- Job: spreads the load of a welding robot's pedestal onto a concrete floor.
- On it, centred, stands the pedestal's steel tube, 305 mm outside and 6 mm thick.
- 560 mm above it sits the pedestal's top plate, 345 mm square, with its sides parallel to this plate's.
- Four M20 floor anchors hold it. Fitters drill and tighten them from straight above, past the top plate.
- Floor space: 550 x 550 mm.
- Load: 260 kg of weight, and an overturning moment of up to 6.3 kN m in any direction when a runaway arm hits its end stop.
- Indoors, with spatter and grinding dust.
- 1,200 a year.

The anchors must clear the top plate, whose edge lies 172.5 mm from the centre. I put them at 190 mm each way, so their 22 mm holes start at 179 mm and a drill passes straight down. With 40 mm beyond each hole centre, the plate is 460 mm square.

Tipping over a corner is the worst case. One anchor then pulls with 6.3 kN m / 0.537 m = 11.7 kN, 116 mm outside the tube. Spread at 45 degrees, this bends a strip 232 mm wide: 11,700 x 116 / (232 x 20² / 6) = 88 MPa. In 20 mm of S235 that leaves ample margin.

Inside the tube the plate carries little, so a 220 mm hole saves 6 kg and still leaves a 36 mm lip within the tube wall. The corners are rounded to 20 mm. Plate, hole and anchor holes come from one laser cut. The edges are chamfered, and the plate is welded to the tube and painted.

The part in CadQuery (millimetres):

```python
"""Floor plate."""

import cadquery as cq

PLATE_T = 20
PEDESTAL_VENT = 220
FLOOR_PLATE = 460
ANCHOR_D = 22
ANCHORS = [(u, v) for u in (-190, 190) for v in (-190, 190)]

result = (
    cq.Workplane("XY")
    .rect(FLOOR_PLATE, FLOOR_PLATE)
    .extrude(PLATE_T)
    .edges("|Z")
    .fillet(20)
    .faces(">Z")
    .workplane(origin=(0, 0, PLATE_T))
    .hole(PEDESTAL_VENT)
    .pushPoints(ANCHORS)
    .hole(ANCHOR_D)
)
```
